Rod of a 6 mm air cylinder with 10 mm stroke; it drives a table. Distances run from the rod's front tip.

- Front: a nut and a collar, both threaded M3, lock against each other between 0 and 8.1 mm. The collar's position is set at assembly, within about 1 mm.
- Middle: a 3 mm bush and a lip seal sweep the length from 14.7 to 31.6 mm, overrun included. They need a smooth, round surface.
- Rear: a shoulder at 34.1 mm takes a spacer, 2.45 mm long, bore 2.05 mm with a 2.35 mm mouth. A piston tapped M2, 5.6 mm long, clamps it.
- A soft ring with a 2.8 mm bore grips the rod just ahead of the shoulder.
- Bush and seal are fitted over the rear end and must not be cut.
- Loads: 28 N thrust, 82 N blows at the stops.
- Filtered air, dry hall; 2,000 a year.

Everything sensitive goes on from the rear, so the rear end is the slim one. An M2 tail, 6 mm long, leaves 3.55 mm inside the piston, 1.8 diameters. The full 82 N over its 2.07 mm² is 40 MPa.

Ahead of the tail the rod tapers from 3 to 2.8 mm over 0.4 mm. The lip seal climbs this cone without being cut, and the 2.8 mm end still gives the spacer a shoulder outside its 2.35 mm mouth.

The M3 thread is 9.5 mm long, 1.4 mm more than nut and collar cover, which leaves room to set the collar. A step of 2.8 mm diameter, from 13.6 to 14.1 mm, marks where the ground length begins, just ahead of the swept zone.

Stainless 303 is turned and threaded at both ends in a collet, then ground to 3 mm between step and cone. It needs no plating that a seal could wear through.

The part in OpenSCAD (millimetres):

```openscad
// Piston rod. M3 at the tip, M2 at the tail.

$fn = 96;
ROD_D = 3;
STROKE = 10;
LEAD = 0.3;  // chamfer at the tail's end
CLIP_X = 3;
CLIP_T = 0.8;
ROD_COVER_X = CLIP_X + CLIP_T;
NOSE_L = 3.2;
BUSH_L = 4;
BUSH_X = ROD_COVER_X + NOSE_L;
ROD_SEAL_X = BUSH_X + BUSH_L;
SEAL_POCKET_L = 1.7;
RETAINER_T = 0.6;
RETAINER_X = ROD_SEAL_X + SEAL_POCKET_L;
SHOULDER_X = RETAINER_X + RETAINER_T;
BUFFER_T = 2.5;
HOLDER_X = SHOULDER_X + BUFFER_T;
PLATE_T = 6;
PLATE_GAP = 2.5;  // to the body, retracted
TABLE_X = -(PLATE_T + PLATE_GAP + STROKE);
ROD_SUNK = 0.2;
ROD_TIP = 0.4;
ROD_X = TABLE_X + ROD_SUNK;
ROD_L = HOLDER_X - ROD_X;
// the step where the ground length begins
STEP_AT = 13.6;
STEP_W = 0.5;
STEP_D = 2.8;
TAIL_M = 2;
TAIL_L = 6;
// the rod seal goes on from the tail, heel first, up this cone
TAIL_CONE_D = 2.8;
TAIL_CONE_L = 0.4;

// The section of a turned piece, from [diameter, z] points.
module half_section(outline) {
    polygon([for (p = outline) [p[0] / 2, p[1]]]);
}

end = ROD_L + TAIL_L;

rotate_extrude()
    half_section([
        [0, 0],
        [ROD_D - 2 * ROD_TIP, 0],
        [ROD_D, ROD_TIP],
        [ROD_D, STEP_AT],
        [STEP_D, STEP_AT],
        [STEP_D, STEP_AT + STEP_W],
        [ROD_D, STEP_AT + STEP_W],
        [ROD_D, ROD_L - TAIL_CONE_L],
        [TAIL_CONE_D, ROD_L],
        [TAIL_M, ROD_L],
        [TAIL_M, end - LEAD],
        [TAIL_M - 2 * LEAD, end],
        [0, end]
    ]);
```
